The connector panel at the back of a robot's base covers an opening in an iron casting. Dust and coolant splash must stay out of the joint.
- Panel: flat steel, 320 by 144 mm, corners rounded by 8.
- Opening, centred behind it: 292 by 108 mm, corners rounded by 10. Connectors and cables fill it, so nothing may reach in.
- Eight M6 screws, at 50 and 150 mm either side of the middle and 63 mm above and below it.
- The casting's face is raw and painted, uneven by some tenths of a millimetre.
- The panel should end up 2 mm off the casting, and comes off now and then for service.
- 1,500 a year.

A raw cast face needs something soft enough to follow it. Closed-cell foam does that at low screw force and doesn't soak up coolant. I take 3 mm sheet, so the panel squeezes it by 1 mm to reach its 2 mm gap. That is more than the face's unevenness, so the foam still presses in the hollows. Only the foam holds the panel off, and M6 screws at their usual torque would crush it. They are turned in evenly until the gap is 2 mm, and thread locker keeps them there.

It is cut as one frame on a steel-rule die, so there are no joints at the corners to leak. The frame follows the panel outside and the opening inside. This leaves 14 mm of foam at the ends and 18 mm above and below.

The 6.6 mm screw holes fall in the wider strips, with 5.7 mm of foam on both sides of each. The screws also hold the gasket in place, so it needs no glue. With them out it is loose: it stays on the casting or hangs on the cables, and is lined up with the holes again before the panel goes back.

CAD program (OpenSCAD, mm):

```openscad
// Panel gasket.

$fn = 96;

function grid(us, vs) = [for (u = us, v = vs) [u, v]];

FOAM = 3;
PANEL_HEIGHT = 88;
PANEL = [-160, 160, -72, 72, 8];  // u0, u1, v0, v1, corner radius
PANEL_WINDOW = [-146, 146, 34, 142, 10];
PANEL_SCREWS = grid([-150, -50, 50, 150], [-63, 63]);
SCREW_HOLE = 6.6;
eps = 0.1;

module rect(u0, u1, v0, v1, r) {
    offset(r = r)
        offset(delta = -r)
            translate([u0, v0])
                square([u1 - u0, v1 - v0]);
}

module rods(d, start, end, places) {
    for (at = places)
        translate([at[0], at[1], start])
            cylinder(d = d, h = end - start);
}

difference() {
    linear_extrude(FOAM)
        rect(PANEL[0], PANEL[1], PANEL[2], PANEL[3], PANEL[4]);

    rods(SCREW_HOLE, -eps, FOAM + eps, PANEL_SCREWS);

    translate([0, -PANEL_HEIGHT, -eps])
        linear_extrude(FOAM + 2 * eps)
            rect(PANEL_WINDOW[0], PANEL_WINDOW[1], PANEL_WINDOW[2], PANEL_WINDOW[3], PANEL_WINDOW[4]);
}
```
